A satellite antenna has to stand at least 900 mm above a crossbar on a field robot, so that the load on the deck doesn't shade it, and with its 79 mm of height it must stay below 1,055 mm. This part carries it: antenna and bracket weigh 2 kg and bolt on near the top, a 9 kg electronics cabinet, its middle 170 mm to one side of the mast, bolts to the front face with two M8 screws, 65 and 325 mm above the bar, and the antenna's lead has to run down protected. The crossbar is a 40 x 40 mm profile with one 9 mm hole up through its middle, and a separate gusset braces the foot. Reckon with shocks of 2 g in any direction, rain and 20 machines a year.

Everything on this mast is bolted on, and at 20 a year stock profile saves welding and drilling. I choose 40 x 40 mm aluminium profile with 8 mm slots, to match the crossbar. Slot nuts take antenna bracket, cabinet and gusset at any height, and the lead lies in a slot.

Sawn to 975 mm, it puts the antenna's top at 1,054 mm. With its own 2.3 kg, the foot sees 2 x 9.81 x (2 x 0.975 + 9 x 0.195 + 2.3 x 0.49) = 95 N m at 2 g sideways, and the cabinet's weight, 170 mm off the mast's middle, adds 9 x 9.81 x 0.17 = 15 N m. With a section modulus of 6.9 cm³ these 110 N m make 16 MPa. The antenna's own 39 N bend the top by about 1.2 mm, so a larger profile would gain nothing.

The only machining is an M8 thread, 24 mm deep, in the core at the foot, for a screw up through the crossbar. One central screw can't stop the mast from turning; the gusset does that.

The part in build123d (millimetres):

```python
"""Mast."""

from build123d import *

MAST_L = 975


def holes(points, d, depth, plane=Plane.XY):
    """Holes that start on the plane and run along its normal."""
    with BuildSketch(plane, mode=Mode.PRIVATE) as sketch:
        with Locations(*points):
            Circle(d / 2)
    extrude(sketch.sketch, depth, mode=Mode.SUBTRACT)


def slot_profile():
    """40 x 40 aluminium profile with four slots of 8 and a core for M8: the outline's points."""
    side = [(20, -18), (20, -4), (16, -4), (16, -10), (13, -10), (8, -5), (8, 5), (13, 10), (16, 10), (16, 4), (20, 4), (20, 18)]
    return [p for turn in range(4) for p in ([(x, y), (-y, x), (-x, -y), (y, -x)][turn] for x, y in side)]


PROFILE_CORE = 6.8


def profile(length):
    with BuildSketch(mode=Mode.PRIVATE) as sketch:
        Polygon(*slot_profile(), align=None)
        Circle(PROFILE_CORE / 2, mode=Mode.SUBTRACT)
    extrude(sketch.sketch, length)


with BuildPart() as part:
    profile(MAST_L)
    holes([(0, 0)], 8, 24)

result = part.part
```
